The face is what an audience looks at. It covers a stereo camera and should look human but calm.

Datum: the centre of the neck's top flange; distances are ahead of it and above it.
- The head is 133 mm wide at 73 above. Its plain front is 112 ahead from 30 to 100 above.
- Two 10 mm lenses, 60 mm apart and 69 above, end 98 ahead. Separate eye pieces are glued round them.
- Three M3 studs, 6 mm long, point forward from 85 ahead: at 106 above and 22 to each side, and at 124 above in the middle.
- Seen from the side, the neighbouring covers' edge is a bent line. Below the ears its corners lie 76 ahead at 50 below, 64 at 17 below (rounded to a radius of 40), 34 at 22 above (radius 60) and 27 at 72; above the ears, 27 at 70, 45 at 100 (radius 60), 92 at 141 (radius 80) and 150 at 150. Leave a 0.4 mm joint.
- Round ears, 38 mm across, sit 22 ahead and 70 above.
- 200 a year, painted.

Paint shows every ripple on a face, so the mask is moulded in PC-ABS: each one leaves the tool ready for paint, with no sanding of curved features.

Nose, lips, brows and eye hollows are smooth swellings on the head's plain form, the nose about 15 mm high. The wall is about 2.2 mm, measured square to the skin, over the whole relief too: the inside lies where a ball of that radius, its centre led along the skin, would reach. Only sharp crests keep a little more, the nose's tip about 2.5 mm. A softened copy of the relief inside would leave that tip about 5.5 mm thick, which would sink, and thin the wall to about 1 mm between the lips.

The border stays ahead of the head's widest line, so the mask draws straight off forward with no undercut at the sides. It is set 0.4 mm from the neighbours' edge, measured square to it, all the way along. One line with its corner at 72, moved 0.4 mm forward and 0.4 mm down, would leave 0.07 mm along the jaw, nothing just above the ears and 0.56 mm at the temples, so painted covers would bind. Two almond openings, 27 mm wide, take the eye pieces. Round bites at the sides clear the ears by 0.2 mm.

No fastener shows. Three posts inside reach back to the studs, 7 mm across at their ends and thicker toward the face for draft. Each is bored 4.1 mm for a press-in M3 insert, and the bore ends along the inside of the wall, with about 2.2 mm of plastic ahead of it. Bores that end flat, 103.5 ahead, would leave 3.9 mm at the middle post, which would sink in the middle of the forehead. At the outer two, under a slanting forehead, they would leave 2.1 mm on the ears' side but 3.9 mm toward the middle, which would sink too. A groove about 0.6 mm deep runs round each post's root, where the post's own 1.8 mm wall would show too.

CAD program (CadQuery, mm):

```python
"""Face mask."""

import math
import cadquery as cq

HEAD_ROWS = [(-82, 37.8, -37.8, 37.8, 0, 0), (-72, 39, -39, 39, 0, 0), (-50, 39.5, -40, 39.5, 0, 0), (-38, 39.8, -42, 39.8, 0, 0.02), (-31, 40.2, -54, 40.2, -0.5, 0.15), (-26.5, 40.6, -76, 40.6, -1.5, 0.32), (-22, 41.2, -98, 41.2, -2.5, 0.35), (-14, 42.8, -107, 42.6, -6, 0.25),
             (-3, 46, -109, 44.5, -15, 0.16), (12, 52, -111, 47, -26, 0.12), (30, 60, -112, 52, -30, 0.06), (50, 65, -112, 60, -27, 0), (73, 66.5, -112, 68, -22, -0.05), (100, 64.5, -112, 66.5, -21, -0.05),
             (122, 60.5, -108, 62.5, -20, -0.04), (140, 53, -99, 54, -21, -0.02), (158, 36, -77, 33, -23, 0), (167, 18, -52, 4, -24, 0), (170, 4, -31, -19, -25, 0)]
FACE_RELIEF = [(0, 39, 8.5, 6, 24, 15), (10, 36, 5, 4, 7, 6), (0, 16, 13, 3, 7, 6), (0, 6, 11, 6, 3, 6), (0, 11, 16, 2, 2, -3), (0, -3, 12, 4, 4, -2), (0, -13, 13, 6, 7, 2.5), (27, 70, 16, 10, 9, -7), (30, 69, 12, 7, 6, 3), (27, 86, 20, 7, 12, 2.2),
               (36, 44, 18, 24, 14, 5.5)]
EYE_SPACING, EYE_Z = 60, 69


def even(rows, count):
    """Rows at even steps, on curves that pass through the given ones and never overshoot them."""
    steps = [math.hypot(b[0] - a[0], max(abs(v - u) for u, v in zip(a[1:5], b[1:5]))) for a, b in zip(rows, rows[1:])]
    rates = [[(v - u) / h for u, v in zip(a, b)] for a, b, h in zip(rows, rows[1:], steps)]
    slopes = [rates[0], *([2 * p * q / (p + q) if p * q > 0 else 0 for p, q in zip(a, b)] for a, b in zip(rates, rates[1:])), rates[-1]]
    out = []
    for i in range(count):
        s, k = i * sum(steps) / (count - 1), 0
        while k < len(steps) - 1 and s > steps[k]:
            s, k = s - steps[k], k + 1
        t, h = s / steps[k], steps[k]
        out.append([(1 + 2 * t) * (1 - t) ** 2 * a + t * (1 - t) ** 2 * h * p + t * t * (3 - 2 * t) * b + t * t * (t - 1) * h * q for a, b, p, q in zip(rows[k], rows[k + 1], slopes[k], slopes[k + 1])])
    return out


def relief_at(x, z):
    """How far the face's relief stands out from the plain form."""
    return sum(high * math.exp(-((x - s) / across) ** 2 - ((z - cz) / (up if z > cz else down)) ** 2) for cx, cz, across, down, up, high in FACE_RELIEF for s in {cx, -cx})


def head_skin(wall=0.0):
    """Neck and head, with the face's relief; or with wall the room inside them."""
    turns = [0, 2, 4, 6.5, 9, 12, 16, 21, 27, 34, 42, 52, 65, 80, 100, 125, 150]
    turns = [*(-t for t in turns[:0:-1]), *turns, 180]
    rows, rims = even(HEAD_ROWS, 110), []
    if wall:
        fine, rows = even(HEAD_ROWS, 1500), []
        for level in range(HEAD_ROWS[0][0] - 1, HEAD_ROWS[-1][0] - 2):
            near = [(r, math.sqrt(wall ** 2 - (r[0] - level) ** 2)) for r in fine if abs(r[0] - level) < wall]
            rows.append((level, min(r[1] - t for r, t in near), max(r[2] + t for r, t in near), min(r[3] - t for r, t in near), *near[len(near) // 2][0][4:]))
        rows = even(rows, 160)
    # Points on a ball whose radius is the wall's thickness: across, up, back
    ball = [(wall * math.sin(b) * math.cos(a), wall * math.sin(b) * math.sin(a), wall * math.cos(b)) for a in map(math.radians, range(0, 360, 20)) for b in map(math.radians, range(0, 90, 15))] if wall else [(0, 0, 0)]
    for (level, w, front, back, wide, narrow), after in zip(rows, rows[1:] + rows[-2:-1]):
        points, fall = [], (after[2] - front) / (after[0] - level)
        for t in map(math.radians, turns):
            c = math.cos(t)
            x, y = (w * math.sin(t) * (1 - narrow * c * c), wide + (front - wide) * c) if c > 0 else (w * math.sin(t), wide - (back - wide) * c)
            if c > 0:  # the room begins where the ball, its centre led along the skin, reaches; the plain form's slope counts too
                reach = [(x + u, level + v, r + u * (wide - front) / w * math.tan(t) + v * c * fall) for u, v, r in ball]
                y += max(r - relief_at(u, v) for u, v, r in reach) - max(r for _, _, r in reach)
            points.append(cq.Vector(x, y, level))
        points = points[-1:] + points[:-1]
        rims.append(cq.Wire.assembleEdges([cq.Edge.makeSpline(points, periodic=True, parameters=[t + 180 for t in [-180, *turns]])]))
    return cq.Workplane(obj=cq.Solid.makeLoft(rims))


def outline(view, corners):
    """A closed wire on the workplane from corners (u, v) or (u, v, radius)."""
    points = [cq.Vector(*c[:2]) for c in corners]
    for k, corner in enumerate(corners):
        p, radius = points[k], corner[2] if len(corner) > 2 else 0
        a, b = (points[k - 1] - p).normalized(), (points[(k + 1) % len(points)] - p).normalized()
        half = a.getAngle(b) / 2
        run = radius / math.tan(half)
        start = p + a * run
        view = view.lineTo(start.x, start.y) if k else view.moveTo(start.x, start.y)
        if radius:
            view = view.threePointArc(p + (a + b).normalized() * (radius / math.sin(half) - radius), p + b * run)
    return view.close()


def cone(at, d, length, tip):
    """A cone to the front that ends in diameter tip."""
    plane = cq.Plane(origin=at, xDir=(1, 0, 0), normal=(0, -1, 0))
    return cq.Workplane(obj=cq.Solid.makeCone(d / 2, tip / 2, length).moved(plane.location))


GAP = 0.4
INSERT = (4.1, 3, 5.7)
HEAD_PLATE = (-25, -19)
EAR = (-22, 70, 19)
HEAD_WALL = 2.2
STANDOFF = 60
SCREW_GRIP = 6
FACE_SCREWS = [(-22, 106), (22, 106), (0, 124)]  # x, z
FACE_EDGE = [(-150, -50), (-76, -50), (-64, -17, 40), (-34, 22, 60), (-27.23, 70.38), (-45, 100, 60), (-92, 141, 80), (-150, 150)]  # the neighbours' edges, which cross behind the ear
EYE_SHAPE = [(-13, -1.5, 0.5), (-3, 6.5, 9), (6, 5.5, 9), (15, 0.5, 0.5), (5, -6, 12), (-4, -6, 10)]


def eye_opening(way):
    corners = [(way * (EYE_SPACING / 2 + x), EYE_Z + z, r) for x, z, r in EYE_SHAPE]
    return outline(cq.Workplane("XZ", origin=(0, -80, 0)), corners).extrude(40)


def zone(corners, gap):
    """All that lies within the corners' edge, less a joint of even width."""
    return outline(cq.Workplane("YZ", origin=(-110, 0, 0)), corners).offset2D(-gap).extrude(220)


def ear_hole():
    return cq.Workplane("YZ", origin=(-120, *EAR[:2])).circle(EAR[2] + GAP / 2).extrude(240)


def make_face_mask():
    start = HEAD_PLATE[1] - SCREW_GRIP - STANDOFF
    inside = head_skin(HEAD_WALL)
    room = inside
    # Grooves in the wall round the posts' roots, against sink marks
    for x, z in FACE_SCREWS:
        core = cq.Workplane("XZ", origin=(x, start + 1, z)).circle(5.5 / 2).extrude(37)
        groove = cone((x, start, z), 11, 35, 10.4).cut(core, clean=False)
        room = room.union(groove.intersect(inside.translate((0, -0.65, 0)), clean=False), clean=False)
    # The bores run right through the posts, so they end where the room does: at the inside of the wall
    for x, z in FACE_SCREWS:
        bore = cone((x, start + 1, z), INSERT[0], 37, INSERT[0] - 0.68)
        room = room.cut(cone((x, start, z), 7, 35, 7.7).cut(bore, clean=False), clean=False)
    side = zone(FACE_EDGE, GAP).cut(ear_hole(), clean=False)
    # A moulded cover: its skin less its room, on one side of the parting, less its openings
    return (
        head_skin()
        .cut(room, clean=False)
        .intersect(side, clean=False)
        .cut(eye_opening(1), clean=False)
        .cut(eye_opening(-1), clean=False)
    )


result = make_face_mask()
```
